The steel tray under a trunking joint has six spare holes in its upright flanges, and the joint has to reach IP54. We need something that shuts them from inside.

Two holes are 4.1 mm across and four are 3.2. All have their centres 7.7 above the tray's underside. The flange is flat inside from 2 to 15 mm above that underside, and the nearest holes are 19 mm apart. Inside there is at least 3 mm of depth before the next part. There is no pressure beyond splashing water and dust, and nothing moves. The joint runs warm for years. One piece should suit all six holes: 60,000 a year.

A plug would need two sizes. A flat patch stuck over the hole covers both, so this is a plain disc, 10 mm across and 1 mm thick.

The diameter comes from the glue land. Over the 4.1 hole it leaves almost 3 mm all round, and over the 3.2 hole 3.4. Centred at 7.7 it covers the flange from 2.7 to 12.7, so it stays on the flat and off the bend. Discs on neighbouring holes keep 9 mm apart.

EPDM stands warmth and ageing, and 1 mm of it follows the painted sheet. A steel rule die cuts the discs from sheet. With no direction and no right side, they can't be fitted wrongly.

The part in OpenSCAD (millimetres):

```openscad
// Hole seal.

$fn = 96;

hole_seal_d = 10;  // behind each hole that takes no rivet
hole_seal_t = 1;

cylinder(d = hole_seal_d, h = hole_seal_t);
```
